In a floor cleaning module, two shafts each carry a roller that staff pull off endways after opening a door.

Distances in mm from the inner face of the door's bearing:
- Bearings are 608 (8 × 22 × 7). The drive end's inner face is at 314.5. The door's bearing comes away with the door and must find the shaft again. Its seat is blind, with a floor 10 behind the inner face.
- The roller is 308 long, with a hexagon bore 12.2 across flats. At the door end, 10 of its length is round, 11.2 across, so that it goes on one way only. It sits from 3.25 to 311.25, between two felt rings 3 thick with a bore of 11.2, one at each bearing.
- A pulley of bore 8 sits from 327 to 344, with a set screw at 341 and the belt's middle at 333. A cover stands at 346.5, and a rubber flap inside it, across the shafts' ends, has its face at 344.5.
- Torque 0.9 N m, 2.25 at peak; the floor presses with up to 80 N.
- Wet, with grit; 800 a year.

The roller's bore asks for a hexagon, so the shaft starts as 12 mm hexagon bar and only its ends are turned. Stainless 303 machines well and stands the wet.

At the door end a round collar of 11 mm, 14 mm long, passes the roller's round bore; the hexagon behind it doesn't, so a reversed roller won't go on. Then comes a 7.98 mm journal that slides in the bearing, with a cone that finds it as the door closes.

At the drive end an 8.009 mm seat is pressed into its bearing, and a 7.98 mm stub with a flat takes the pulley. The shoulders are 314.3 mm apart, which leaves 0.2 mm clear at the door's bearing.

The peak belt pull of 147 N, 15 mm from the bearing's middle, bends the 8 mm section with 43 MPa. Under 80 N the hexagon sags about 0.15 mm.

The model, in build123d:

```python
"""Roller shaft. The roller slides onto its hexagon. Origin at the door end's shoulder, 0.2 from the inner face of the door's bearing; z points to the drive end."""

from build123d import *

MODULE_X = 180
DRIVE_X = 146.5
DOOR_T = 12
SHAFT_AF = 12
JOURNAL_D = 8
COLLAR_D = 11
KEY_L = 10
SHAFT_X = (DOOR_T - MODULE_X, DRIVE_X)


def block(x, y, z, mode=Mode.ADD):
    """A box between these pairs of limits."""
    with Locations((sum(x) / 2, sum(y) / 2, sum(z) / 2)):
        Box(abs(x[1] - x[0]), abs(y[1] - y[0]), abs(z[1] - z[0]), mode=mode)


def outline(points, radii=0):
    """A polygon with a radius for all corners, or one for each."""
    radii = radii if isinstance(radii, (list, tuple)) else [radii] * len(points)
    with BuildSketch() as shape:
        Polygon(*points, align=None)
        for point, radius in zip(points, radii):
            if radius:
                fillet(shape.vertices().sort_by_distance((*point, 0))[0], radius)
    return shape.sketch


def turned(profile, place=Location(), mode=Mode.ADD):
    """Revolves (radius, z) points about z."""
    revolve(place * (Plane.XZ * outline(profile)), Axis(place), mode=mode)


SHAFT_L, JOURNAL_R = SHAFT_X[1] - SHAFT_X[0] - 0.2, JOURNAL_D / 2
PRESS_D = JOURNAL_D + 0.009  # seat 8 k6 for the 608 at the drive end
SHAFT_ENDS = ([(JOURNAL_R - 2, -9.5), (JOURNAL_R - 0.01, -5.5), (JOURNAL_R - 0.01, 0), (COLLAR_D / 2, 0), (COLLAR_D / 2, KEY_L + 4)],
              [(JOURNAL_R - 0.51, SHAFT_L + 29), (JOURNAL_R - 0.01, SHAFT_L + 28.5), (JOURNAL_R - 0.01, SHAFT_L + 9), (PRESS_D / 2, SHAFT_L + 8), (PRESS_D / 2, SHAFT_L), (COLLAR_D / 2, SHAFT_L), (COLLAR_D / 2, SHAFT_L - 4)])
SHAFT_FLAT = (SHAFT_L + 21, JOURNAL_R - 0.5)

start, end = (profile[-1][1] for profile in SHAFT_ENDS)
with BuildPart() as shaft:
    with BuildSketch(Plane.XY.offset(start)):
        RegularPolygon(SHAFT_AF / 2, 6, major_radius=False)
    extrude(amount=end - start)
    for end in SHAFT_ENDS:
        turned([(0, end[0][1]), *end, (0, end[-1][1])])
    block((-5, 5), (SHAFT_FLAT[1], 5), (SHAFT_FLAT[0], SHAFT_L + 30), Mode.SUBTRACT)

result = shaft.part
```
